- Two carriages run on parallel rails. This part joins them, so that they keep their distance and stay upright.
- It fits between two end plates whose facing sides are 2,492 mm apart. Each plate is 136 mm wide and 96 mm high; its centre is the datum.
- Four screw heads of 16 mm diameter sit on each plate at ±54 mm across and ±28 mm up. They must stay free.
- A 5 mm cable enters through a 30 mm hole, 12 mm above the centre, and has to reach the other plate protected.
- Load: 1,400 N hangs 178 mm inside each rail, so both carriages lean towards each other with up to 250 N m.
- Quantity: 12 a year.

Both ends are bent the same way, so the part works as a beam in uniform bending, and it must be hollow for the cable. A square tube of 80 x 80 x 5 in S235 has a second moment of 132 cm⁴. A round one of the same size and wall has 83.

If the tie takes the full 250 N m, the stress is 250,000 / 33,000 mm³ = 7.6 MPa and each end turns by about 1.1 mrad. Stiffness sets the size here, not strength.

The width of 80 leaves 6 mm beside the screw heads, and the height leaves 8 mm of plate above and below for a weld. The cable hole reaches 27 mm above centre, inside the bore's 35. The tube is only sawn to 2,492 mm and painted.

CAD program (OpenSCAD, mm):

```openscad
// Tie tube. It lies along z, with y up; its origin is midway between the centres of the two end plates.

$fn = 96;

MID_Y = 1450;
PLATE_T = 12;
SHIM_T = 2; // a shim between each end plate and its carriage, ground or changed at fitting
INNER_Y = 190;
TIE = 80;
TIE_WALL = 5;
TIE_L = 2 * (MID_Y - INNER_Y - SHIM_T - PLATE_T);

module rounded_rectangle(w, h, r) {
    offset(r = r)
        square([w - 2 * r, h - 2 * r], center = true);
}

module box_section(w, h, wall) {
    corner = 2 * wall;
    difference() {
        rounded_rectangle(w, h, corner);
        rounded_rectangle(w - 2 * wall, h - 2 * wall, corner - wall);
    }
}

linear_extrude(height = TIE_L, center = true)
    box_section(TIE, TIE, TIE_WALL);
```
